Base frame of a 2.8 kg floor robot; 60,000 a year. Datum: floor under the body's centre; x forward, y left, z up, mm.
- Wheels: x -6, y ±102; arm pivots x 55, z 27.
- Roller: along y at x -24, z 20.
- Side brush shaft: (89, -95).
- Caster: 4 mm stem at x 111; fork 42 mm across, top at z 31.
- Battery: 37 x 71 x 37, centred (64.5, 30), from z 13, fitted from below.
- Main board: underside z 56; screws (122, ±27), (76, -28), (54, 56).
- Rear drawer: 253 wide, front at x -60, stepped back to x -70 beyond y ±77; its flange slides at z 20.9, beyond y ±121.
- Stair sensors: radius 141.5, at 0 and ±76 degrees.
- Seven rim sensors: radius 134.5, z 48, at ±9, ±32, ±57 and -84 degrees.
- Bumper: 4 mm stroke; its bosses then come within 146.8 of the centre.
- Bumper springs: 6 mm across, along x from 117 to 133, at y ±38.
- Blower: on grommets that stand at z 29; screws (24, 0), (62, -56), (4, -85.5).
- Air duct: underside z 52.4; screws (14, 12), (52, -65.5).
- Air pump: 12 mm across, 28 long, along x, centred (-51, 133); clamp screws (-48, 122), (-48, 144).
- Charging pads: 16 x 19, centred (104, ±42.5), top at z 11.5.
- Top shell: rests at z 66; screws (122, ±55), (-28, ±143), from below.
- Bottom cover: screws (33, 58), (44, -57), (-14, ±139), (131, ±47.5), from below.
- Wheel housings: screws (15, ±86.5), (67, ±78), (-34, ±120), from above.
- Roller housing: screws (4.5, -50), (4.5, 22), (-51.5, -70), (-51.5, 58), from above.
- Side brush drive: screws (107.5, -62), (70.5, -89), (89, -43.5), from above.
- Battery plug: 10 x 6, upright at (73, -11.5), snapped from below into a wall at z 36.
- Air coupling: in the wall before the drawer, at y 104, z 54.
- Must resist flame round the battery.

The drives, main board and covers fasten to this piece and it surrounds the battery, so I mould it in flame-retardant PC-ABS. One floor, 2.6 mm thick from z 20, carries all the stations, and the two-plate mould parts in it.

The battery bay, caster well and posts are cored from below and stand up as hollow boxes, which also stiffen the floor. Twelve of the posts are 7.6 mm at the foot round a 4.6 mm core, so their walls stay near 1.5 mm and do not sink. Only the top 7 mm is solid, for the screw. The top shell's four are 10 mm round a 6.6 mm core, with a 2 mm top that its screws pass from below. The board screw above the battery has a blind hole that leaves 1 mm of roof, so it cannot reach a cell.

The front wall stands at radius 146, just inside the pushed bumper's bosses, and is notched to aim the rim sensors. Two rails carry the drawer's flange at z 20.8, with ramped rear ends to lead it in.

The model, in build123d:

```python
"""Chassis, in the brief's axes and as it stands in the robot."""

import math
from build123d import *

def polar(r, angle, at=(0, 0)):
    return at[0] + r * math.cos(math.radians(angle)), at[1] + r * math.sin(math.radians(angle))


def both(*points):
    """Each point on the right and on the left."""
    return [(x, s * y) for x, y in points for s in SIDES]


SIDES = RIGHT, LEFT = -1, 1
ADD = Mode.ADD
CUT = Mode.SUBTRACT
FAR = 200
DRAFT = 0.6
WALL, THIN = 2, 1.6
PILOT, CLEAR, BOSS = 2.05, 2.9, 5.6  # for 2.6 thread-forming screws
SMALL_PILOT = 1.75
CUSHION_GAP = 1
POST, POST_CORE, POST_HEAD = 7.6, 4.6, 7  # hollow posts: foot, core pin, solid length at the top
PCB = 1.6
BODY_R = 160
BELLY_Z = 10
FLOOR_Z, DECK_Z = 20, 22.6  # underside and top of the chassis floor
FENCE_R, FENCE_Z, FENCE_END = 146, 71, -20  # the chassis wall behind the bumper
FLANK_R = 157.6
FLANK_X = -16
FLANK_TIP = (-8.5, 148)
SHELL_POSTS = both((122, 55), (-28, 143))
SHELL_POST_Z = 66
COVER_SCREWS = [(33, 58), (44, -57), *both((-14, 139))]
COVER_EARS = both((131, 47.5))
STRIKER_X, STRIKER_Y, BUMP_SPRING = 133, 38, 16
TROUGH_X, TROUGH_W = STRIKER_X - BUMP_SPRING, 6.4
CLIFFS = [(141.5, 0), (141.5, 76), (141.5, -76)]  # radius, bearing
CLIFF_L = 24
CLIFF_W = 9
EYE_R, EYE_Z, EYE_ANGLES = 134.5, 48, (-84, -57, -32, -9, 9, 32, 57)
EYE_SLOT = 6.5
EYE_W = 16
SEPTUM_X0, SEPTUM_X1, SEPTUM_Z = 117, 134.5, 66  # it shades each of the two homing receivers from the other's side
BOARD_Z = 56
BOARD_POSTS, BOARD_BOSS = [*both((122, 27)), (76, -28)], (54, 56)
BATTERY_AT, BATTERY, BATTERY_Z = (64.5, 30), (37, 71, 37), BELLY_Z + WALL + CUSHION_GAP  # 2 x 2 cells 18650
BAY_ROOF = BATTERY_Z + BATTERY[2]
PLUG_AT, PLUG, PLUG_Z = (73, -11.5), (10, 6), 36  # the battery's plug, in a well beside it
PAD_AT = both((104, 42.5))
PAD_L = 16
PAD_Z = 11.5
PLINTH_L, PLINTH_W = 21, 25  # the pads sit on plinths of the chassis, which show through the bottom cover
TAB_W = 4
WHEEL_PINION, FIRST_BIG, FIRST_SMALL = (0.5, 12, 0.3), (0.5, 46, -0.3), (0.6, 13, 0.3)
SECOND_BIG, SECOND_SMALL, AXLE_GEAR = (0.6, 47, -0.3), (0.7, 12, 0.3), (0.7, 44, -0.3)


def apart(a, b):
    return a[0] * (a[1] + b[1]) / 2


AXLE = (-6, 34)
ARM_Y, ARM_ANGLE, ARM_R, ARM_NOSE_R = 110.6, 14, 18.5, 15
PIVOT = (55, 27)
DROP = 22
SECOND_AT = polar(apart(SECOND_SMALL, AXLE_GEAR), ARM_ANGLE, AXLE)
FIRST_AT = polar(apart(FIRST_SMALL, SECOND_BIG), ARM_ANGLE, SECOND_AT)
MOTOR_AT = polar(apart(WHEEL_PINION, FIRST_BIG), ARM_ANGLE, FIRST_AT)
HOOD = [(-46, 91), (22, 91), (22, 70), (63, 70), (63, 129), (-28.5, 129), (-28.5, 115), (-46, 115)]
HOOD_Y0 = HOOD[2][1]
HOOD_Y1 = HOOD[4][1]
HOOD_EARS = [(15, 86.5), (67, 78), (-34, 120)]
WELL = [(-44, 93), (32, 93), (32, 126), (-25.5, 126), (-25.5, 113), (-44, 113)]
CASTER_X = 111
CASTER_WELL = 44
CASTER_ROOF = 32
STEM_D = 4
SOCKET_Z = 42
BRUSH_AT = (89, -95)
SIDE_CASE_R = 17
SIDE_EARS = [(107.5, -62), (70.5, -89), (89, -43.5)]
ROLLER = (-24, 20)
CHAMBER_Y0 = -89.6
CHAMBER_EARS = [(4.5, -50), (4.5, 22), (-51.5, -70), (-51.5, 58)]
CATCHES = (-44.5, 30)
FAN_Z0 = 31
FAN_EARS = [(24, 0), (62, -56), (4, -85.5)]
GROMMET_H = 2
DUCT_Z0 = 52.4
DUCT_POSTS = [(14, 12), (52, -65.5)]
PUMP_AT, PUMP_D, PUMP_L, PUMP_SCREWS = (-51, 133), 12, 28, [(-48, 122), (-48, 144)]
PUMP_Z = DECK_Z + CUSHION_GAP + PUMP_D / 2
AIR_Y, AIR_Z = 104, 54
BAY_X, BAY_STEP_X, BAY_STEP_Y, BAY_Y, BAY_Z = -58, -68, 78, 127, 60
RAIL_X = -99.2
LEAD_IN = (5, 1.2)
BIN_Z0 = 22.5
SUMP_Y = 120
FLANGE_Z = BIN_Z0 - THIN


def disc(r, at=(0, 0)):
    with BuildSketch() as s:
        with Locations(at):
            Circle(r)
    return s.sketch


def dots(d, points):
    with BuildSketch() as s:
        with Locations(*points):
            Circle(d / 2)
    return s.sketch


def poly(points, r=0):
    turn = sum(a[0] * b[1] - a[1] * b[0] for a, b in zip(points, [*points[1:], points[0]]))
    with BuildSketch() as s:
        Polygon(*(points if turn > 0 else points[::-1]), align=None)
        if r:
            fillet(s.vertices(), r)
    return s.sketch


def rect(x0, x1, y0, y1, r=0):
    return poly([(x0, y0), (x1, y0), (x1, y1), (x0, y1)], r)


def patch(at, long, wide, r=0):
    return rect(at[0] - long / 2, at[0] + long / 2, at[1] - wide / 2, at[1] + wide / 2, r)


def merged(*outlines):
    with BuildSketch() as s:
        for outline in outlines:
            add(outline)
    return s.sketch


def grown(outline, by):
    return Sketch([Face(f.outer_wire().offset_2d(by, kind=Kind.INTERSECTION)) for f in outline.faces()])


def turned(shape, angle):
    return shape.rotate(Axis.Z, angle)


def mirrored(outline):
    return merged(outline, outline.mirror(Plane.XZ))


def rise(outline, z0, z1, mode=ADD, taper=DRAFT, on=Plane.XY):
    """Extrudes an outline from z0 to z1 of a plane; it narrows by the draft on the way."""
    way = on.z_dir * math.copysign(1, z1 - z0)
    base, features = on.offset(z0), []
    for face in outline.faces():
        with BuildPart(mode=Mode.PRIVATE) as feature:
            extrude(base.location * face, abs(z1 - z0), dir=way)
            if taper:
                draft([f for f in feature.faces() if abs(f.normal_at().dot(way)) < 0.5], Plane(base.origin, z_dir=way), taper)
        features.append(feature.part)
    add(features, mode=mode)


def slab(outline, z0, z1, mode=ADD, on=Plane.XY):
    """A plate, hole or seat that needs no draft."""
    rise(outline, z0, z1, mode, 0, on)


def spin(profile, at=(0, 0), mode=ADD):
    """Revolves a (radius, z) profile about the upright through a point."""
    revolve(Plane.XZ.shift_origin((at[0], 0, 0)).offset(-at[1]).location * profile, Axis((*at, 0), (0, 0, 1)), mode=mode)


SIDE = Plane.XZ


def bay(gap=0.0):
    """The cassette's bay, less a gap all round."""
    half = [(BAY_X - gap, BAY_STEP_Y - gap), (BAY_STEP_X - gap, BAY_STEP_Y - gap), (BAY_STEP_X - gap, BAY_Y - gap), (-FAR, BAY_Y - gap)]
    return poly([*half, *[(x, -y) for x, y in half[::-1]]])


def lead_in(x, z, way, long, high):
    """Cuts a ramp on the rear end, at x, of a face at z that looks up (1) or down (-1)."""
    slab(poly([(x, z), (x + long, z), (x, z - way * high)]), -FAR, FAR, CUT, SIDE)


def behind_gap(back=0.0):
    """All that lies behind the slanted ends of the flanks."""
    half = [(FLANK_TIP[0] - back, FLANK_TIP[1]), (FLANK_X - back, BODY_R - 1), (FLANK_X - back, FAR), (-FAR, FAR)]
    return poly([*half, *[(x, -y) for x, y in half[::-1]]])


def cliff_outline(grow=0.0):
    return merged(*[turned(patch((r, 0), CLIFF_W + 2 * grow, CLIFF_L + 2 * grow, 3 + grow), a) for r, a in CLIFFS])


def drop_stop():
    """Where the belly of the dropped wheel arm meets the chassis floor."""
    normal = ARM_ANGLE - math.degrees(math.acos((ARM_R - ARM_NOSE_R) / math.dist(AXLE, MOTOR_AT)))
    nx, nz = polar(1, normal)
    reach = ARM_R + nx * (AXLE[0] - PIVOT[0]) + nz * (AXLE[1] - PIVOT[1])
    nx, nz = polar(1, normal + DROP)
    return PIVOT[0] + (reach - nz * (DECK_Z - PIVOT[1])) / nx


EYES = [polar(EYE_R, a) for a in EYE_ANGLES]
POSTS = [(EYES, EYE_Z, SMALL_PILOT), (BOARD_POSTS, BOARD_Z, SMALL_PILOT), (DUCT_POSTS, DUCT_Z0, PILOT)]
UNDER_BOSSES = [*both(*HOOD_EARS), *CHAMBER_EARS, *SIDE_EARS]
BATTERY_BAY = patch(BATTERY_AT, BATTERY[0] + 1.4, BATTERY[1] + 1.4, 2)
PLUG_WELL = rect(PLUG_AT[0] - 9, PLUG_AT[0] + 8, PLUG_AT[1] - 5.5, 0, 2)
TROUGH_WINDOWS = mirrored(rect(TROUGH_X, TROUGH_X + 4, STRIKER_Y - TROUGH_W / 2, STRIKER_Y + TROUGH_W / 2))


def plinths(grow=0.0):
    return merged(*[patch(at, PLINTH_L + 2 * grow, PLINTH_W + 2 * grow, max(1.5 + grow, 0.5)) for at in PAD_AT])


def tab_slots(at, long):
    return merged(*[patch((at[0] + s * (long / 2 - 0.1), at[1]), 1.2, TAB_W + 0.2) for s in SIDES])


def chassis_hollows(skin=0.0, mode=CUT):
    """What is cored from below: battery bay, plug well, caster well, posts, and the bridges over the bumper's springs."""
    rise(grown(BATTERY_BAY, skin) if skin else BATTERY_BAY, FLOOR_Z, BAY_ROOF + skin, mode)
    rise(grown(PLUG_WELL, skin) if skin else PLUG_WELL, FLOOR_Z, PLUG_Z + skin, mode)
    rise(grown(TROUGH_WINDOWS, 0.1), FLOOR_Z, DECK_Z + TROUGH_W + skin, mode)
    rise(disc(CASTER_WELL / 2 + skin, (CASTER_X, 0)), FLOOR_Z, CASTER_ROOF + skin, mode)
    rise(dots(6.6 + 2 * skin, SHELL_POSTS), FLOOR_Z, SHELL_POST_Z - 2 + skin, mode)
    for points, top, _ in POSTS:
        rise(dots(POST_CORE + 2 * skin, points), FLOOR_Z, top - POST_HEAD + skin, mode)


with BuildPart() as p:
    floor = merged(disc(FENCE_R), disc(FLANK_R) & behind_gap(3.4), disc(SIDE_CASE_R + 2, BRUSH_AT), cliff_outline(1.8))
    slab(floor - bay(), FLOOR_Z, DECK_Z)
    with BuildPart() as fence:
        spin(poly([(FENCE_R - 2.8, DECK_Z), (FENCE_R, DECK_Z), (FENCE_R - 0.5, FENCE_Z), (FENCE_R - 2.3, FENCE_Z)]))
        rise(rect(-FAR, FENCE_END, -FAR, FAR), FENCE_Z, SHELL_POST_Z - 1, CUT)
        rise(rect(-FAR, SHELL_POSTS[-1][0], -FAR, FAR), FENCE_Z, DECK_Z, CUT)
        rise(merged(*[turned(rect(EYE_R, FAR, -EYE_W / 2 - 0.4, EYE_W / 2 + 0.4), a) for a in EYE_ANGLES]), FENCE_Z, EYE_Z - 2, CUT)  # they aim the rim sensors
        rise(mirrored(turned(rect(EYE_R, FAR, -14, 12), 67)), FENCE_Z, EYE_Z + 2, CUT)  # leads pass the wheel housings here
        rise(rect(EYE_R, FAR, -EYE_W, EYE_W), FENCE_Z, EYE_Z + PCB, CUT)  # beside the front cliff sensor the wall ends level with the boards
        rise(merged(mirrored(rect(STRIKER_X, FAR, STRIKER_Y - 4, STRIKER_Y + 4)), disc(SIDE_CASE_R + 2, BRUSH_AT), cliff_outline(2.4)), FENCE_Z, DECK_Z, CUT)
    with BuildPart() as bay_wall:
        rise(bay(-2.2) & disc(FLANK_R - 1), DECK_Z, BAY_Z)
        rise(bay(-0.4), BAY_Z, DECK_Z, CUT)
        rise(rect(-FAR, 0, CATCHES[0] - 16, CATCHES[1] + 16), BAY_Z, DECK_Z, CUT)
        rise(rect(BAY_STEP_X - 3, 0, AIR_Y - 2.5, AIR_Y + 2.5), BAY_Z, AIR_Z - 2.5, CUT)  # air coupling
    with BuildPart():  # rails
        slab(mirrored(rect(-FAR, BAY_STEP_X + 1, SUMP_Y + 1, BAY_Y + 1)) & disc(FLANK_R - 1.2), FLANGE_Z - 2.1, FLANGE_Z - 0.1)
        lead_in(RAIL_X, FLANGE_Z - 0.1, 1, *LEAD_IN)
    slab(mirrored(rect(-FAR, -82, BAY_Y - 0.2, FAR)), FLANGE_Z - 2.1, FLOOR_Z - 0.4, CUT)  # room for the bottom cover's tips
    rise(grown(BATTERY_BAY, WALL), DECK_Z, BAY_ROOF + WALL)
    rise(grown(PLUG_WELL, WALL), DECK_Z, PLUG_Z + WALL)
    rise(disc(CASTER_WELL / 2 + WALL, (CASTER_X, 0)), DECK_Z, CASTER_ROOF + WALL)
    rise(disc(4.4, (CASTER_X, 0)), CASTER_ROOF, SOCKET_Z)
    rise(rect(SEPTUM_X0, SEPTUM_X1, -0.95, 0.95), CASTER_ROOF + WALL, SEPTUM_Z)
    rise(merged(*[turned(rect(EYE_R + EYE_SLOT + 0.2, FENCE_R - 0.7, -0.95, 0.95), a) for a in EYE_ANGLES]), DECK_Z, EYE_Z + 7)
    rise(plinths(), FLOOR_Z, PAD_Z)
    rise(plinths(-THIN), DECK_Z, PAD_Z + WALL, CUT)
    slab(merged(*[tab_slots(at, PAD_L) for at in PAD_AT]), PAD_Z, PAD_Z + WALL, CUT)
    rise(dots(10, SHELL_POSTS), DECK_Z, SHELL_POST_Z)
    for points, top, _ in POSTS:
        rise(dots(POST, points), DECK_Z, top)
    rise(dots(BOSS, [BOARD_BOSS]), BAY_ROOF + 1, BOARD_Z)
    rise(dots(BOSS, COVER_SCREWS + COVER_EARS), DECK_Z, DECK_Z + 5)
    rise(dots(BOSS + 0.8, FAN_EARS), DECK_Z, FAN_Z0 - GROMMET_H)
    rise(dots(BOSS, PUMP_SCREWS), DECK_Z, PUMP_Z)
    rise(merged(*[patch((PUMP_AT[0] - 2 + s * (PUMP_L / 2 - 1.2), PUMP_AT[1] + 1), 1.5, 6) for s in SIDES]), DECK_Z, DECK_Z + 4)  # the pump lies between these
    rise(dots(BOSS, UNDER_BOSSES), FLOOR_Z, FLOOR_Z - 4.2)
    rise(merged(*[patch((x, 0), 1.5, long) for x, long in ((8, 144), (24, 144), (40, 96))],
                *[rect(8, 40, y - 0.75, y + 0.75) for y in range(-48, 49, 24)]), FLOOR_Z, BELLY_Z + WALL + 0.3)  # ribs over the belly
    lugs = [rect(PIVOT[0] - 3, PIVOT[0] + 3, *span) for span in ((HOOD_Y0 - 2.6, HOOD_Y0 - 0.8), (HOOD_Y1 + 0.8, HOOD_Y1 + 4))]
    rise(mirrored(merged(*lugs)), DECK_Z, PIVOT[1] + 3)  # they trap the pivot pins
    rise(mirrored(rect(TROUGH_X - THIN, TROUGH_X + 10, STRIKER_Y - 4.9, STRIKER_Y + 4.9)), DECK_Z, DECK_Z + TROUGH_W + 1.4)  # spring troughs
    rise(mirrored(rect(TROUGH_X + 3.8, TROUGH_X + 11, STRIKER_Y - 3.3, STRIKER_Y + 3.3)), DECK_Z + TROUGH_W + 1.4, DECK_Z, CUT)
    chassis_hollows()
    slab(disc(4, (CASTER_X, 0)), CASTER_ROOF, CASTER_ROOF - 1)  # thrust face
    slab(disc(STEM_D / 2 + 0.1, (CASTER_X, 0)), CASTER_ROOF - 1, SOCKET_Z, CUT)
    rise(disc(STEM_D / 2 + 0.6, (CASTER_X, 0)), CASTER_ROOF - 1, CASTER_ROOF + 0.2, CUT, 25)  # lead-in for the O-ring
    wells = mirrored(merged(poly(WELL), rect(0, drop_stop(), ARM_Y - 1, WELL[2][1])))
    roller = merged(rect(ROLLER[0] - 24, ROLLER[0] + 24, CHAMBER_Y0 - 0.4, HOOD[0][1] - 3), rect(BAY_X - 1, -30, CATCHES[0] - 15, CATCHES[1] + 15))
    slab(merged(wells, roller, cliff_outline(0.1), dots(11, [BRUSH_AT])), FLOOR_Z, DECK_Z, CUT)
    slab(patch(PLUG_AT, PLUG[0] + 0.2, PLUG[1] + 0.2), PLUG_Z, PLUG_Z + WALL, CUT)
    slab(dots(PILOT, UNDER_BOSSES + COVER_SCREWS + COVER_EARS), FLOOR_Z - 5, DECK_Z + 5, CUT)
    slab(dots(PILOT, FAN_EARS + PUMP_SCREWS), FLOOR_Z + 1.2, FAN_Z0, CUT)
    for points, top, pilot in POSTS:
        slab(dots(pilot, points), top - POST_HEAD, top, CUT)
    slab(dots(SMALL_PILOT, [BOARD_BOSS]), BAY_ROOF + 1, BOARD_Z, CUT)  # blind, so that no screw can reach the cells
    slab(dots(CLEAR, SHELL_POSTS), SHELL_POST_Z - 2, SHELL_POST_Z, CUT)

result = p.part
```
